Two water manifolds stand clear of the chamber's back wall, each carried at two points. Please design the distance piece for these points; with four to a machine we need 160 a year.

Datum is the wall's outer face. On it lies a 1.5 mm aluminium sheet, part of a guard, which your part must clamp flat against the wall for a good earth. The manifold's flat front face is 52 mm from the wall. At each point the manifold has a 6.6 mm hole and the wall an M6 thread on the same axis.

The sheet folds up toward the manifold, and its bend begins 8.5 mm from that axis. The manifold's own edge is 10 mm away on the same side.

The place is dry unless a joint leaks. The manifold's weight is small; the clamping force is what counts.

A sleeve over one long screw clamps manifold, sheet and wall together, and needs no thread of its own. Its length is the 52 mm gap less the 1.5 mm sheet: 50.5 mm.

The outside is 16 mm. That keeps it 0.5 mm short of the sheet's bend; an 18 mm sleeve would ride up on the bend and no longer press the sheet flat.

The 6.6 mm bore matches the manifold's hole and leaves 167 mm² of section. A stainless M6 screw tightened to 70% of its yield pulls with 6.3 kN (450 x 20.1 x 0.7), so the sleeve sees 38 MPa. Aluminium 6061-T6 carries that easily and, in a dry place, stays bare.

The post is drilled and parted from round bar on the lathe, which suits 160 a year, and then tumbled to take off the burrs.

CAD program (build123d, mm):

```python
"""Manifold post. z = 0 is its end on the manifold, 52 mm from the wall's outer face; z runs toward the wall."""

from build123d import *

CLEAR = {3: 3.4, 4: 4.5, 5: 5.5, 6: 6.6, 8: 9}
SKIN = 1.5
ROOM_D = 603
WALL = 25
FACE_Y = 820
BACK_Y = FACE_Y - ROOM_D
REAR_Y = BACK_Y - WALL
WATER_Y = 125
MANIFOLD_T = 30
MANIFOLD_GAP = REAR_Y - WATER_Y - MANIFOLD_T / 2


def turned(profile, mode=Mode.ADD):
    """A profile of (diameter, z), revolved about z."""
    with BuildSketch(Plane.XZ) as section:
        with BuildLine():
            Polyline(*[(d / 2, z) for d, z in profile], close=True)
        make_face()
    revolve(section.sketch, Axis.Z, mode=mode)


bore = CLEAR[6]
outside = 16
high = MANIFOLD_GAP - SKIN

with BuildPart() as ring:
    turned([(bore, 0), (outside, 0), (outside, high), (bore, high)])

result = ring.part
```
